This plate closes the top of a robot's lifting column and carries the chain drive. Datum: the column's axis, x across, y to the back.

- Below: two legs, 120 × 300 mm, centred at x ±180. Their caps have M10 threads at (±222, ±100) and (±140, 100).
- Above: two bearing blocks, each on a welded foot 50 × 170 mm centred at (±180, −85). Together they carry 6 kN.
- Four chain strands pass through at x ±84, y −176 and 6. A chain is 22 mm wide over its pins (in x) and 16 mm deep.
- The gearbox's torque arm pulls or pushes 2.5 kN on an M12 pin at (0, 115).
- Four chain switches need pairs of M4 threads, at x ±76 and ±92: two hang below at y −108, two stand on top at y 74.

150 a year.

The bearing feet stand over the legs, so the 6 kN goes into the legs' caps and walls and doesn't bend the plate across the gap. The torque pin does: it stands mid-way over the 240 mm gap between the legs. As a simple beam, 2.5 kN gives 150 N m. The strip behind the chain windows is 164 mm wide, less the 12 mm hole. At 15 mm thick it sees 26 MPa, and the M12 thread gets 15 mm of depth.

A flat S235 blank, 490 × 360 mm, is plasma cut. The holes are drilled in a jig after the feet are welded on, so that welding doesn't shift them.

Each strand gets an opening 40 mm square with rounded corners, 9 mm clear beside the pins. The front strands run just ahead of the plate's edge at y −170, so their openings become notches 14 mm deep. Six clearance holes take the M10 screws into the legs.

The model, in build123d:

```python
"""Head plate."""

import functools
import math
from build123d import *

LEG_X = 180
HEAD_T = 15
HEAD_W, HEAD_Y = 490, (-170, 190)
HEAD_HOLES = [(42, -100), (42, 100), (-40, 100)]  # from the middle of each leg, outward
CHAIN_SWITCH_HOLES = (-68, 8)
SHAFT_Y = -85
TORQUE_ARM = 200
CHAIN_X = 84
CHAIN_PITCH = 19.05
SPROCKET_TEETH = 30
CHAIN_R = CHAIN_PITCH / 2 / math.sin(math.pi / SPROCKET_TEETH)
WEIGHT_Y = SHAFT_Y + CHAIN_R
PIN_THREAD = (12, 18)
CLEAR = {3: 3.4, 4: 4.5, 5: 5.5, 6: 6.6, 8: 9, 10: 11, 12: 13.5, 16: 17.5}
UP = (0, 0, 1)
DOWN = (0, 0, -1)
FRONT = (0, -1, 0)
BACK = (0, 1, 0)
RIGHT = (1, 0, 0)
CUT = Mode.SUBTRACT
HANGING = (Align.CENTER, Align.CENTER, Align.MAX)


def at(x, y, z, up=UP, along=None):
    """A place whose own z points up and whose own x points along."""
    return Plane((x, y, z), x_dir=along or (BACK if abs(up[0]) == 1 else RIGHT), z_dir=up).location


def both(v):
    return (-v, v)


def grid(xs, ys):
    return [(x, y) for x in xs for y in ys]


def on(points, z, up=UP):
    return [at(x, y, z, up) for x, y in points]


def drill(places, d, depth):
    with Locations(*places):
        Cylinder(d / 2, depth, align=HANGING, mode=CUT)


HEAD_SCREWS = [(side * (LEG_X + x), y) for side in (-1, 1) for x, y in HEAD_HOLES]
TORQUE_PIN = (0, SHAFT_Y + TORQUE_ARM)
CHAIN_SWITCHES = [at(x, y, z, up, FRONT) for y, z, up in ((SHAFT_Y - CHAIN_R, 0, DOWN), (WEIGHT_Y, HEAD_T, UP)) for x in both(CHAIN_X)]
CHAIN_SWITCH_SCREWS = grid([CHAIN_SWITCH_HOLES[0]], both(CHAIN_SWITCH_HOLES[1]))


@functools.cache
def make_head_plate():
    with BuildPart() as plate:
        with BuildSketch():
            with Locations((0, sum(HEAD_Y) / 2)):
                RectangleRounded(HEAD_W, HEAD_Y[1] - HEAD_Y[0], 8)
            with Locations(*grid(both(CHAIN_X), (SHAFT_Y - CHAIN_R, SHAFT_Y + CHAIN_R))):
                RectangleRounded(40, 40, 8, mode=CUT)
        extrude(amount=HEAD_T)
        drill(on(HEAD_SCREWS, HEAD_T), CLEAR[10], HEAD_T)
        drill(on([TORQUE_PIN], HEAD_T), PIN_THREAD[0], HEAD_T)
        drill([switch * Pos(x, y) for switch in CHAIN_SWITCHES for x, y in CHAIN_SWITCH_SCREWS], 4, HEAD_T)
    return plate.part


result = make_head_plate()
```
